The frame holds a servo motor's stator, carries its heat away and lines up both end shields. Distances are from the front face.
- Length is 60 mm, and the outside stays within 140 mm square.
- Front spigot: 116.98 js6 x 5.5. Rear spigot: 112.98 js6 x 5.5. Both carry O-rings.
- Four M5 tie screws pass through at 34 and 57.5 mm from the centre lines, repeated every 90 degrees. Seen from the front with the connector box on top, the first is 34 mm to the right and 57.5 mm up.
- The stator is a steel stack, 115.2 x 30 mm, starting at 6.4, with a 3 mm notch. It takes 7.2 N m at up to 100 °C.
- A connector box, 42.4 mm wide, sits on a flat 64 mm from the axis, centred at 35.4. Its M3 screws form a 31.8 mm square and its 6 mm feet carry earth.
- Motor leads and an M4 earth screw enter under the box.
- Splash-tight; 3,000 a year.

Heat and a constant section both point to extruded 6063. The profile is 128 mm square with notched corners, and includes the 5.8 mm tie-screw holes, so they need no long drilling.

The stack seat is 115 mm, a 0.2 mm shrink fit. A step down to 113 mm stops the stack and continues as the rear register. Aluminium outgrows steel when hot, so a spring pin through the wall at 13 mm enters the stack's notch. The shrink fit swells the front end. The front register is therefore a separate step, 117 mm, finished after the stack is in.

The outer grooves on the box's side begin 22 mm from the middle, so its gasket lies on flat metal. The M3 holes are tapped 5.3 mm and stay blind. Lead, earth and pin holes all lie inside the box's outline, where its gasket seals them. Spot faces, 0.2 mm deep, give the feet and the earth terminal bare metal.

The model, in CadQuery:

```python
"""Motor frame."""

import cadquery as cq

LEAD = 0.5
PAPER_T = 0.3
PLUG_D = 9.73  # R 1/8 pipe thread
THREADS = {3: (0.5, 2.5), 4: (0.7, 3.3), 5: (0.8, 4.2), 8: (1.25, 6.8), PLUG_D: (0.907, 8.8)}  # pitch, tap drill
DRILL_POINT = 0.3  # of the diameter, at 118 degrees
RING_L = 34
CASING_L = 74
ADAPTER_L = 64
MOTOR_SPIGOT = 5.5
FRAME_L, FRAME_HALF, FRAME_NOTCH, FRAME_NOTCH_R, FRAME_EDGE_R = 60, 64, 42, 14, 1
SIDE_GROOVES, SIDE_GROOVE_W, SIDE_GROOVE_DEPTH = (21, 26.5), 3.5, 2.5
TOP_GROOVES, TOP_GROOVE_W, TOP_GROOVE_DEPTH = (24, 30, 36), 4, 1.5
TIE_AT = (34, 57.5)
TIE_HOLE = 5.8
STATOR_SEAT_D, REAR_SEAT_D, STATOR_DEPTH = 115, 113, 36.4
FRONT_SEAT_D = 117  # the front register is bored to size with the stack shrunk in, which swells the frame
LEAD_HOLE_D, LEAD_HOLE_Z, EARTH_Z, BOX_TAP = 14, -46.4, -33.4, 5.3
SPOT_DEPTH, PAD_SPOT_D, EARTH_SPOT_D = 0.2, 7, 9  # bare spot faces for the box's feet and the earth terminal
STATOR_PIN_D = 3
STATOR_PIN_Z = -13
SHEETS = 60
SHEET_T = 0.5
STACK = SHEETS * SHEET_T
BOX_X = -208
POWER_SHELL = (34.9, 41.3, 3, 31.8, 31.8)


def square_of(pitch):
    return [(x * pitch / 2, y * pitch / 2) for x, y in ((1, 1), (-1, 1), (-1, -1), (1, -1))]


TIES_AT = [(TIE_AT[0], TIE_AT[1]), (-TIE_AT[1], TIE_AT[0]), (-TIE_AT[0], -TIE_AT[1]), (TIE_AT[1], -TIE_AT[0])]
RING_X = -CASING_L - PAPER_T - RING_L
ADAPTER_X = RING_X - PAPER_T
FRAME_X = ADAPTER_X - ADAPTER_L


def turned(points):
    """Points are (diameter, z)."""
    return cq.Workplane("XZ").polyline([(d / 2, z) for d, z in points]).close().revolve(360, (0, 0, 0), (0, 1, 0))


def drill_depth(d, tapped):
    return tapped + 2 * THREADS[d][0]


def tapped_hole(d, depth):
    """Holes go down from z = 0 and end in the drill's point."""
    core, deep = THREADS[d][1], drill_depth(d, depth)
    return turned([(0, 1), (d, 1), (d, -depth), (core, -depth), (core, -deep), (0, -deep - DRILL_POINT * core)])


def rounded_bars(x_pitch, y_pitch, width, height, r):
    """Four bars along the frame, one in each quadrant or across its sides."""
    return (
        cq.Workplane("XY")
        .rarray(x_pitch, y_pitch, 2, 2)
        .rect(width, height)
        .extrude(-FRAME_L)
        .edges("|Z")
        .fillet(r)
    )


FRAME_REGISTER = [(FRONT_SEAT_D + 2 * LEAD, 0), (FRONT_SEAT_D, -1), (FRONT_SEAT_D, -MOTOR_SPIGOT)]
FRAME_BORE = [*FRAME_REGISTER, (STATOR_SEAT_D, STACK - STATOR_DEPTH), (STATOR_SEAT_D, -STATOR_DEPTH), (REAR_SEAT_D, -STATOR_DEPTH), (REAR_SEAT_D, 1 - FRAME_L), (REAR_SEAT_D + 2 * LEAD, -FRAME_L)]
BOX_SCREW_AT = [(x, BOX_X - FRAME_X + z) for x, z in square_of(POWER_SHELL[3])]

# square with notched corners
notch_pitch = 2 * (FRAME_NOTCH + FRAME_HALF)
frame = (
    cq.Workplane("XY")
    .rect(2 * FRAME_HALF, 2 * FRAME_HALF)
    .extrude(-FRAME_L)
    .cut(rounded_bars(notch_pitch, notch_pitch, 2 * FRAME_HALF, 2 * FRAME_HALF, FRAME_NOTCH_R))
    .edges("|Z")
    .filter(lambda e: max(abs(e.Center().x), abs(e.Center().y)) > FRAME_HALF - 1e-3)
    .fillet(FRAME_EDGE_R)
)

# grooves, tie holes and bore
for y in SIDE_GROOVES:
    frame = frame.cut(rounded_bars(2 * FRAME_HALF, 2 * y, 2 * SIDE_GROOVE_DEPTH, SIDE_GROOVE_W, 0.5))
for x in TOP_GROOVES:
    frame = frame.cut(rounded_bars(2 * x, 2 * FRAME_HALF, TOP_GROOVE_W, 2 * TOP_GROOVE_DEPTH, 0.5))
ties = cq.Workplane("XY").pushPoints(TIES_AT).circle(TIE_HOLE / 2).extrude(-FRAME_L)
frame = frame.cut(ties).cut(turned([(0, 0), *FRAME_BORE, (0, -FRAME_L)]))

# holes in the top, placed by (z, x)
top = cq.Workplane("ZX", origin=(0, FRAME_HALF, 0))
box_screws = [(z, x) for x, z in BOX_SCREW_AT]
box_thread = tapped_hole(3, BOX_TAP).val()
frame = (
    frame.copyWorkplane(top)
    .pushPoints(box_screws)
    .cutEach(lambda loc: box_thread.moved(loc), True)
    .pushPoints(box_screws)
    .circle(PAD_SPOT_D / 2)
    .cutBlind(-SPOT_DEPTH)
    .pushPoints([(EARTH_Z, 0)])
    .hole(4, 10)
    .pushPoints([(EARTH_Z, 0)])
    .circle(EARTH_SPOT_D / 2)
    .cutBlind(-SPOT_DEPTH)
    .pushPoints([(STATOR_PIN_Z, 0)])
    .hole(STATOR_PIN_D, 10)
    .pushPoints([(LEAD_HOLE_Z, 0)])
    .cskHole(LEAD_HOLE_D, LEAD_HOLE_D + 2 * LEAD, 90, 12)
)

result = frame
```
